Please design the rear cover of a wheel's motor housing. It keeps mud and rain (IP54) off an encoder and its leads, faces stones and branches, and comes off when the brake is released for towing.

Datum: wheel axis and the housing's rear face, y up.
- Housing outline: 75 radius below the axis, straight sides at ±75 above it.
- The leg's foot starts at y = 58 and lies against the same face.
- The opening is 112 across, cut off at y = 47. Round it lies a 5 mm wide foam gasket, 0.5 proud, to be pressed flush.
- M4 threads, 8 deep: (0, −67.5), (±58.5, −33.8), (±67.5, 14), (±67.5, 49).
- Leave 8 mm of depth behind the face for slack in the leads.

80 a year.

The difficulty is the upper edge. The gasket runs close under the leg's foot, so there is no thread for 135 mm between the top two screws, and a flat sheet would bow there and leak.

I mill the cover from 6061 plate. A 4 mm flange follows the housing's outline and stops at y = 55.5, 2.5 mm short of the foot. Inside the screws the middle rises another 8 mm as a dome, 112 wide. Its hollow ends at y = 43, so a solid rib 12.5 wide and 12 high stays along the unscrewed edge and presses the foam.

The hollow is 9.5 deep for the leads, under a 2.5 mm roof, with 4 mm walls round the curved part. A 5 mm radius rounds the dome's outer edge, except along the top. Seven countersunk holes keep the screw heads flush, where branches can't catch.

CAD program (build123d, mm):

```python
"""Motor cover."""

import math
from functools import cache
from build123d import *

UP = (0, 0, 1)
DOWN = (0, 0, -1)
UNDER = (Align.CENTER, Align.CENTER, Align.MAX)
CLEARANCE = {3: 3.4, 4: 4.5, 5: 5.5, 6: 6.6, 8: 9, 10: 11, 12: 13.5}


def sin(degrees):
    return math.sin(math.radians(degrees))


def cos(degrees):
    return math.cos(math.radians(degrees))


def circle(d, count, start=0):
    """Evenly spaced spots on a pitch circle."""
    return [(d / 2 * cos(start + 360 * k / count), d / 2 * sin(start + 360 * k / count)) for k in range(count)]


def grid(xs, ys):
    return [(x, y) for x in xs for y in ys]


def both(*values):
    return [sign * v for v in values for sign in (1, -1)]


LEG_W = 150
MOTOR_COVER_T = 4
FOOT_Y = 58
WIRING_D = 112
WIRING_TOP = 47
MOTOR_COVER_TOP, DOME_D, DOME_H, DOME_R, COVER_SCREW_D = FOOT_Y - 2.5, 112, 8, 5, 135
DOME_WALL, DOME_ROOF = 4, 2.5
MOTOR_COVER_SCREWS = [spot for spot in circle(COVER_SCREW_D, 6, 30) if spot[1] < 0] + grid(both(COVER_SCREW_D / 2), [14, 49])


def outline(plane, *points):
    """A flat outline; a third number rounds that corner."""
    if sum(a[0] * b[1] - b[0] * a[1] for a, b in zip(points, points[1:] + points[:1])) < 0:
        points = points[::-1]
    with BuildSketch(plane) as sketch:
        Polygon(*[p[:2] for p in points], align=None)
        for x, y, radius in (p for p in points if len(p) > 2):
            fillet(sketch.vertices().sort_by_distance((x, y, 0))[0], radius)
    return sketch.sketch


def panel(plane, x0, x1, y0, y1, radius=0):
    return outline(plane, *[(x, y, radius) if radius else (x, y) for x, y in ((x0, y0), (x1, y0), (x1, y1), (x0, y1))])


def level(z):
    return Plane.XY.offset(z)


def at_z(spots, z):
    return [(x, y, z) for x, y in spots]


def seats(points, out=UP):
    """A place at each point, with its z along out."""
    return [Plane(point, z_dir=out).location for point in points]


def drill(points, out, d, depth):
    with Locations(*seats(points, out)):
        Cylinder(d / 2, depth, align=UNDER, mode=Mode.SUBTRACT)


def sink(points, out, d, bore):
    with Locations(*seats(points, out)):
        Cone(bore / 2, d / 2, (d - bore) / 2, align=UNDER, mode=Mode.SUBTRACT)


def countersink(points, out, size, depth):
    drill(points, out, CLEARANCE[size], depth)
    sink(points, out, 2.24 * size + 0.1, CLEARANCE[size])


def round_bottomed(plane, top, corner=0, width=LEG_W):
    """The hub motor's outline: a half round under a square top."""
    with BuildSketch(plane) as sketch:
        Circle(width / 2)
        split(bisect_by=Plane.XZ)
        add(outline(Plane.XY, (-width / 2, 0), (width / 2, 0), *[(x, top, corner) if corner else (x, top) for x in both(width / 2)]))
    return sketch.sketch


def wiring_room(plane, land=0):
    """The room for the encoder and the leads; it ends well inside the cover's upper edge."""
    with BuildSketch(plane) as sketch:
        Circle(WIRING_D / 2 + land)
        add(panel(Plane.XY, -LEG_W, LEG_W, -LEG_W, WIRING_TOP + land), mode=Mode.INTERSECT)
        fillet(vertices().group_by(Axis.Y)[-1], 15 + land)
    return sketch.sketch


@cache
def make_motor_cover():
    height = MOTOR_COVER_T + DOME_H
    with BuildPart() as part:
        extrude(round_bottomed(level(0), MOTOR_COVER_TOP, 2), -MOTOR_COVER_T)
        extrude(round_bottomed(level(0), MOTOR_COVER_TOP, width=DOME_D), -height)
        fillet([edge for edge in part.faces().sort_by(Axis.Z)[0].edges() if edge.center().Y < MOTOR_COVER_TOP - 1], DOME_R)
        extrude(wiring_room(level(0), -DOME_WALL), DOME_ROOF - height, mode=Mode.SUBTRACT)
        countersink(at_z(MOTOR_COVER_SCREWS, -MOTOR_COVER_T), DOWN, 4, MOTOR_COVER_T)
    return part.part


result = make_motor_cover()
```
